- Holds a small gearmotor against the flat underside of a plate. The motor's pinion pushes a robot's mop sideways along a rack.
- Motor: 12 mm wide, 10 high, 29 long, with sharp edges. Its shaft is central, in a 4 mm boss on the front face; the leads leave at the rear.
- Datum: the motor's front face, its centre line and the plate.
- The plate has holes for 2.2 mm screws 10.6 mm each side of the centre line, 13 mm behind the face.
- Room: 15.4 mm each side between ribs, 13.7 mm down from the plate to a moving lid, 1.8 mm ahead of the face to the pinion's collar, 31.1 mm behind the face to the lid's lugs, which pass there with their tops 2.9 mm below the plate.
- Load at stall: 42 N sideways, about 5 mm ahead of the face and 6.4 mm off the shaft's axis, and 15 N toward the plate.
- Damp air. 300,000 a year.

The stall force wants to twist the motor sideways and roll it over, so a strap across the middle won't do. I use a box that is open toward the plate and holds the motor along its whole length. PA6-GF30 is stiff enough for walls of about 1.4 mm, and one injection moulding does it all.

Inside, the box is 12.3 mm wide at the mouth and narrows with the draft, so the motor fits more closely the deeper it sits. The roof lies 0.8 mm clear of the motor, and two round pads bridge that gap. The motor's sharp edges so stay out of the 0.8 mm radii round the roof, which the corners there need for strength. The box's four upright corners stay sharp inside, because the motor's own edges fill them; they are its weak spot.

Two ears, 2 mm thick, take the screws. The force acts 11.4 mm from the plate and 18 mm ahead of the screws, so rolling pulls on a screw with 42 × 11.4 / 21.2 = 23 N, and twisting shears it with 42 × 18 / 21.2 = 36 N. The force itself adds 42 / 2 = 21 N at right angles to that, so the shear is √(36² + 21²) = 42 N in all. Steel screws bear both pull and shear. Notches in both end walls open toward the plate, so the clamp drops over boss and leads. It is 12.4 mm high and clears the moving lid by 1.3 mm; its rear wall ends 30.5 mm behind the face and clears the lid's lugs by 0.6 mm.

The part in build123d (millimetres):

```python
"""Slide clamp. The origin lies on the shaft's axis, in the motor's front face. z points ahead along the shaft; y points away from the plate, so down as fitted. The plate is at y = -5."""

from math import acos, atan2, cos, degrees, dist, radians, sin, tan
from build123d import *

def polar(length, angle, at=(0, 0)):
    return at[0] + length * cos(radians(angle)), at[1] + length * sin(radians(angle))


def bearing_of(a, b):
    return degrees(atan2(b[1] - a[1], b[0] - a[0]))


WALL = 2
THIN = 1.6
DRAFT = 0.6
LEAN = tan(radians(DRAFT))
STEP_DRAFT = 4  # of an edge along which the mould's parting steps
ROOT = 0.8  # radius of inside corners, half of a thin wall
SMALL_CLEAR = 2.6
CRANK_DOG = (3.9, 6)  # only for a clamp with a stop; this one has none
N20_SIZE, CLAMP_SCREWS = (12, 10, 29), [(10.6, -13), (-10.6, -13)]
PLANES = {"x": Plane.YZ, "y": Plane.XZ, "z": Plane.XY}


def disc(d, at=(0, 0)):
    return Face(Wire.make_circle(d / 2)).moved(Location(tuple(at)))


def discs(d, places):
    return [disc(d, at) for at in places]


def outline(*corners):
    """A closed sketch through corners (u, v), or (u, v, radius) where they are rounded."""
    runs = []
    for before, corner, after in zip(corners[-1:] + corners[:-1], corners, corners[1:] + corners[:1]):
        at = Vector(corner[:2])
        if len(corner) < 3 or not corner[2]:
            runs.append([at])
            continue
        back, on = (Vector(before[:2]) - at).normalized(), (Vector(after[:2]) - at).normalized()
        half, radius = radians(back.get_angle(on)) / 2, corner[2]
        runs.append([at + back * radius / tan(half), at + (back + on).normalized() * (radius / sin(half) - radius), at + on * radius / tan(half)])
    edges = []
    for run, following in zip(runs, runs[1:] + runs[:1]):
        if len(run) == 3:
            edges.append(Edge.make_three_point_arc(*run))
        if (following[0] - run[-1]).length > 1e-5:
            edges.append(Edge.make_line(run[-1], following[0]))
    face = Face(Wire(edges))
    return face if face.normal_at().Z > 0 else -face


def rect(u0, u1, v0, v1, r=0, grow=0):
    u0, u1, v0, v1 = min(u0, u1) - grow, max(u0, u1) + grow, min(v0, v1) - grow, max(v0, v1) + grow
    return outline((u0, v0, r), (u1, v0, r), (u1, v1, r), (u0, v1, r))


def belt(*wheels, grow=0):
    """The outline drawn tight round circles (centre, radius), listed counter-clockwise."""
    wheels = [(at, r + grow) for at, r in wheels]
    leave = [bearing_of(a, b) - degrees(acos((ra - rb) / dist(a, b))) for (a, ra), (b, rb) in zip(wheels, wheels[1:] + wheels[:1])]
    edges = []
    for k, (at, r) in enumerate(wheels):
        start, (to, next_r) = leave[k - 1], wheels[(k + 1) % len(wheels)]
        edges.append(Edge.make_three_point_arc(polar(r, start, at), polar(r, start + (leave[k] - start) % 360 / 2, at), polar(r, leave[k], at)))
        edges.append(Edge.make_line(polar(r, leave[k], at), polar(next_r, leave[k], to)))
    return Face(Wire(edges))


def slot(a, b, d):
    return belt((a, d / 2), (b, d / 2))


def keyway(d, at, to, draft=1):
    """A round seat that opens toward the level 'to', with draft."""
    return belt((at, d / 2), ((at[0], to), d / 2 + abs(to - at[1]) * sin(radians(draft))))


def prisms(sketch, start, end, draft=DRAFT, along="z"):
    """The sketch, true at start, extruded to end; from 3 mm on it narrows by the draft. Along x it is drawn in (y, z), along y in (x, z)."""
    sign, solids = -1 if along == "y" else 1, []
    way = Vector(0, 0, sign * (end - start))
    for face in [f for s in (sketch if isinstance(sketch, list) else [sketch]) for f in s.faces()]:
        solid = Solid.extrude(face.moved(Location((0, 0, sign * start))), way)
        if draft and (way.length > 3 or draft != DRAFT):
            solid = solid.draft([f for f in solid.faces() if abs(f.normal_at().Z) < 0.5], Plane((0, 0, sign * start), z_dir=way), draft)
        solids.append(solid.moved(PLANES[along].location))
    return solids


def pad(sketch, start, end, draft=DRAFT, along="z"):
    add(prisms(sketch, start, end, draft, along))


def pocket(sketch, start, end, draft=DRAFT, along="z"):
    add(prisms(sketch, start, end, draft, along), mode=Mode.SUBTRACT)


def hollow(sketch, start, end, r=ROOT, draft=DRAFT, along="z"):
    """A pocket whose floor meets its walls in a radius."""
    for room in prisms(sketch, start, end, draft, along):
        add(room.fillet(r, edges_at(room, end, along)), mode=Mode.SUBTRACT)


def edges_at(shape, level, along="z"):
    """The edges that lie wholly on one level."""
    return shape.edges().filter_by(lambda edge: all(abs(tuple(edge @ t)["xyz".index(along)] - level) < 1e-4 for t in (0, 0.3, 1)))


def holes(d, places, start, end, along="z"):
    pocket(discs(d, places), start, end, 0, along)


stop = False

width, height, length = N20_SIZE
seat, roof = -height / 2, height / 2 + ROOT
with BuildPart() as part:
    pad(rect(-width / 2, width / 2, -length, 0, 1.4, grow=1.5), seat, roof + THIN, along="y")
    pad(slot(*CLAMP_SCREWS, 6), seat, seat + WALL, along="y")
    fillet(edges_at(part, seat + WALL, "y").filter_by(Axis.Z), ROOT)
    if stop:
        pad(rect(-width / 2 - 1.5, (CRANK_DOG[1] - seat + 3.3) * LEAN - CRANK_DOG[0], -1, 4.5), seat, roof + THIN, along="y")
    hollow(rect(-width / 2, width / 2, -length, 0, grow=0.15), seat, roof, along="y")
    pad(discs(6, [(0, -4.5), (0, 4.5 - length)]), roof, -seat, 60, "y")  # they bear on the motor, whose edges so clear the radii
    holes(SMALL_CLEAR, CLAMP_SCREWS, seat, seat + WALL, "y")
    pocket(keyway(4.4, (0, 0), seat - 2, 2 * STEP_DRAFT), -1, 2, 0)
    pocket(keyway(6, (0, 0), seat - 2, 2 * STEP_DRAFT), -length + 1, -length - 2, 0)

result = part.part
```
